Design the flexing gear of an 80:1 strain wave reducer, 3,000 a year, running in grease. Its closed end seats at z = 0 on a flange with a Ø27 recess 1.5 deep, centred by a Ø9.98 spigot and clamped by a plate that bears out to Ø26, with six M5 screws on Ø19 (0°, ±55°, 180°, 180° ± 55°) and two Ø3 dowels on Ø16 at ±90°. Toward its open end, from z = 17.5 to 26, stand the housing's 162 teeth, module 0.24, Ø38.56 at the tips and Ø39.44 at the roots. An oval ball bearing, Ø37 when round and 6.5 wide, sits at z = 22.75 and pushes the rim out 0.24 mm at two lobes, at up to 7,000 rpm. Torque is 22 Nm rated, 43 at start and stop and 87 for a moment. Our shop has no hob this fine.

Every input turn bends this part twice, while it carries up to 87 Nm, so it must be thin, tough and smooth. I use a 42CrMo4 forging at 40 HRC. It is turned and drilled as a thick cup, and the 160 teeth are broached on the outside for want of a hob. After hardening, wall and diaphragm are ground thin, since a thin cup would distort in the heat.

The cup is 26 mm long with a Ø37 bore and a 0.25 mm barrel. Under the tooth roots the rim is 0.45 mm. The diaphragm tapers from 0.3 mm at the Ø26 boss to 0.18 mm at Ø31, stiff for torque and soft for the wave. Its highest shear is at Ø31: 87,000 / (2π × 15.5² × 0.18) = 320 MPa. A 0.8 mm fillet eases the bending at the boss, whose fatigue life needs a test. The boss is 2.5 mm thick, drilled for the screws and dowels.

The part in FreeCAD (millimetres):

```python
"""Flexspline. The toothed cup, a spring that is drawn free and round.

Its seat is at z = -24 here and its open end at z = 2: add 24 to get the brief's heights.

Fitted, its rim lies on the oval outer ring: out by 0.24 mm and in full mesh at the lobes, in by 0.24 mm and clear of the housing between them."""

import math

import FreeCAD as App
import Part
from FreeCAD import Vector

MODULE = 0.24
CUP_TEETH = 160
GAP_R, FLANK_ANGLE, FLANK_L = 0.175, 9, 0.11  # double-arc teeth: a full round root and a short straight flank
TIP_R, TIP_SWEEP = 0.3, 45  # the arc on which the teeth beside a lobe bear
CUP_ADDENDUM, CUP_DEDENDUM = 0.18, 0.25
CUP_TIP_D = MODULE * CUP_TEETH + 2 * CUP_ADDENDUM
CUP_ROOT_D = MODULE * CUP_TEETH - 2 * CUP_DEDENDUM
TEETH_W = 8.5
M3, M4, M5 = 3, 4, 5
CLEAR_D = {M3: 3.4, M4: 4.5, M5: 5.3}  # ISO 273 medium, M5 fine
EDGE = 0.3
BREAK = 0.2
DOWEL_D = 3
PILOT_H = 2
TEETH_Z = PILOT_H - TEETH_W
OUTPUT_Z = -37
OUTPUT_W = 14.5
OUTPUT_BORE = 10
INNER_Z = OUTPUT_Z + OUTPUT_W
RECESS_DEPTH = 1.5
SEAT_Z = INNER_Z - RECESS_DEPTH
CUP_BORE, CUP_WALL = 37, 0.25
DIAPHRAGM_ROOT_T, DIAPHRAGM_T, TAPER_END_D = 0.3, 0.18, 31  # thick at the boss for the torque, thin further out for the wave
KNEE_R, BOSS_FILLET, BAND_TAPER = 0.8, 0.8, 2.5
BOSS_D, BOSS_T = 26, 2.5
BARREL_D, FLOOR_Z = CUP_BORE + 2 * CUP_WALL, SEAT_Z + BOSS_T
CUP_CIRCLE = 19
CUP_STEP = 55
CUP_ANGLES = [side + k * CUP_STEP for side in (0, 180) for k in (-1, 0, 1)]
DOWEL_CIRCLE = 16
DOWELS = 2
DOWEL_START = 90
BEARING_W = 6.5
BALL_Z = PILOT_H - BEARING_W / 2


def rims(part, *circles):
    """The round edges about the axis, each given as (diameter, z)."""
    rounds = [e for e in part.Edges if isinstance(e.Curve, Part.Circle) and e.isClosed()]
    return [e for d, z in circles for e in rounds
            if abs(2 * e.Curve.Radius - d) < 1e-4 and (e.Curve.Center - Vector(0, 0, z)).Length < 1e-4]


def half_section(*corners):
    """The face of a turned piece, from corners given as (diameter, z)."""
    points = [Vector(d / 2, 0, z) for d, z in corners]
    return Part.Face(Part.makePolygon(points + points[:1]))


def polar(radius, angle):
    return Vector(radius * math.cos(math.radians(angle)), radius * math.sin(math.radians(angle)), 0)


def about_axis(shape, angle):
    return shape.rotated(Vector(0, 0, 0), Vector(0, 0, 1), angle)


def gap_profile():
    """The gap between two teeth, of cup and housing alike: its root at the origin, open toward +X."""
    root_end = Vector(GAP_R, 0, 0) + polar(GAP_R, 90 + FLANK_ANGLE)
    flank_end = root_end + polar(FLANK_L, FLANK_ANGLE)
    tip_center = flank_end + polar(TIP_R, 90 + FLANK_ANGLE)
    tip_mid = tip_center + polar(TIP_R, FLANK_ANGLE - 90 + TIP_SWEEP / 2)
    tip_end = tip_center + polar(TIP_R, FLANK_ANGLE - 90 + TIP_SWEEP)
    root_end2, flank_end2, tip_mid2, tip_end2 = [
        Vector(p.x, -p.y, 0) for p in (root_end, flank_end, tip_mid, tip_end)]
    curves = [
        Part.Arc(root_end, Vector(0, 0, 0), root_end2),
        Part.LineSegment(root_end2, flank_end2),
        Part.Arc(flank_end2, tip_mid2, tip_end2),
        Part.LineSegment(tip_end2, tip_end),
        Part.Arc(tip_end, tip_mid, flank_end),
        Part.LineSegment(flank_end, root_end),
    ]
    return Part.Wire([c.toShape() for c in curves])


def tooth_gap():
    face = Part.Face(gap_profile())
    face.translate(Vector(0, 0, -TEETH_W))
    return face.extrude(Vector(0, 0, 2 * TEETH_W))


gap, back_z = tooth_gap(), FLOOR_Z - DIAPHRAGM_T
cup = half_section(
    (OUTPUT_BORE, SEAT_Z), (BOSS_D, SEAT_Z), (BOSS_D, FLOOR_Z - DIAPHRAGM_ROOT_T), (TAPER_END_D, back_z), (BARREL_D, back_z),
    (BARREL_D, TEETH_Z - BAND_TAPER), (CUP_TIP_D, TEETH_Z), (CUP_TIP_D, PILOT_H), (CUP_BORE, PILOT_H),
    (CUP_BORE, FLOOR_Z), (OUTPUT_BORE, FLOOR_Z)).revolve(Vector(0, 0, 0), Vector(0, 0, 1), 360)
cup = cup.makeFillet(KNEE_R, rims(cup, (CUP_BORE, FLOOR_Z)))
cup = cup.makeFillet(KNEE_R + CUP_WALL, rims(cup, (BARREL_D, back_z)))
cup = cup.makeFillet(BOSS_FILLET, rims(cup, (BOSS_D, FLOOR_Z - DIAPHRAGM_ROOT_T)))
cup = cup.makeChamfer(BREAK, rims(cup, (CUP_BORE, PILOT_H)))
cup = cup.makeChamfer(EDGE, rims(cup, (CUP_TIP_D, PILOT_H), (OUTPUT_BORE, FLOOR_Z)))

screw_hole = Part.makeCylinder(CLEAR_D[M5] / 2, BOSS_T, Vector(CUP_CIRCLE / 2, 0, SEAT_Z))
cup = cup.cut([about_axis(screw_hole, angle) for angle in CUP_ANGLES])

dowel_hole = Part.makeCylinder(DOWEL_D / 2, BOSS_T, Vector(DOWEL_CIRCLE / 2, 0, SEAT_Z))
dowel_hole = dowel_hole.fuse(
    Part.makeCone(DOWEL_D / 2, DOWEL_D / 2 + EDGE, EDGE, Vector(DOWEL_CIRCLE / 2, 0, FLOOR_Z - EDGE)))
cup = cup.cut([about_axis(dowel_hole, DOWEL_START + k * 360 / DOWELS) for k in range(DOWELS)])

gap.translate(Vector(CUP_ROOT_D / 2, 0, BALL_Z))
cup = cup.cut([about_axis(gap, (180 + k * 360) / CUP_TEETH) for k in range(CUP_TEETH)])

result = cup.removeSplitter()
Part.show(result)
```
